An opening in the end wall of a battery cart gives fitters access to the wheels, and this closes it against dust and hands. The opening is 494 mm wide and 282 mm high, in flat steel plate with four M8 threads at the corners of a 522 x 310 mm rectangle about the same centre. Nothing hangs on it and it meets only knocks from feet, but it comes off at every service; other fittings leave 290 mm free to each side of the centre, and 60 are needed a year.

With no load to carry, a flat sheet is enough. It is 550 x 338 mm, which laps the opening by 28 mm all round and puts the screws in the middle of that lap. The overlap keeps dust out without a folded edge.

At 2 mm thick, DC01 sheet is about 2.9 kg, so one person can hold it while driving the screws. The plate behind backs up its edges against knocks.

The four holes are 9 mm for M8 screws, which takes up small errors in the threads' places. The 4 mm corner radii take off the sharp points. Outline and holes are laser-cut together, and powder coating stands up to repeated handling.

CAD program (FreeCAD, mm):

```python
"""End cover."""

import FreeCAD as App
import Part
from FreeCAD import Vector

COVER_W = 550
COVER_H = 338
COVER_T = 2
COVER_LAP = 28  # cover over its window, with the screws half way
CLEAR = {3: 3.4, 4: 4.5, 5: 5.5, 6: 6.6, 8: 9, 10: 11, 12: 13.5, 16: 17.5, 20: 22}  # clearance holes, ISO 273


def grid(length, width):
    return [(x, y) for x in (-length / 2, length / 2) for y in (-width / 2, width / 2)]


def pierce(sheet, d, points):
    """Round holes through the sheet."""
    return sheet.cut([Part.makeCylinder(d / 2, COVER_T, Vector(x, y, 0)) for x, y in points])


def cover_screws(width):
    return grid(width - COVER_LAP, COVER_H - COVER_LAP)


def cover(width):
    sheet = Part.makeBox(width, COVER_H, COVER_T, Vector(-width / 2, -COVER_H / 2, 0))
    corners = [e for e in sheet.Edges if e.BoundBox.ZLength > COVER_T / 2]
    sheet = sheet.makeFillet(4, corners)
    return pierce(sheet, CLEAR[8], cover_screws(width))


result = cover(COVER_W)
Part.show(result)
```
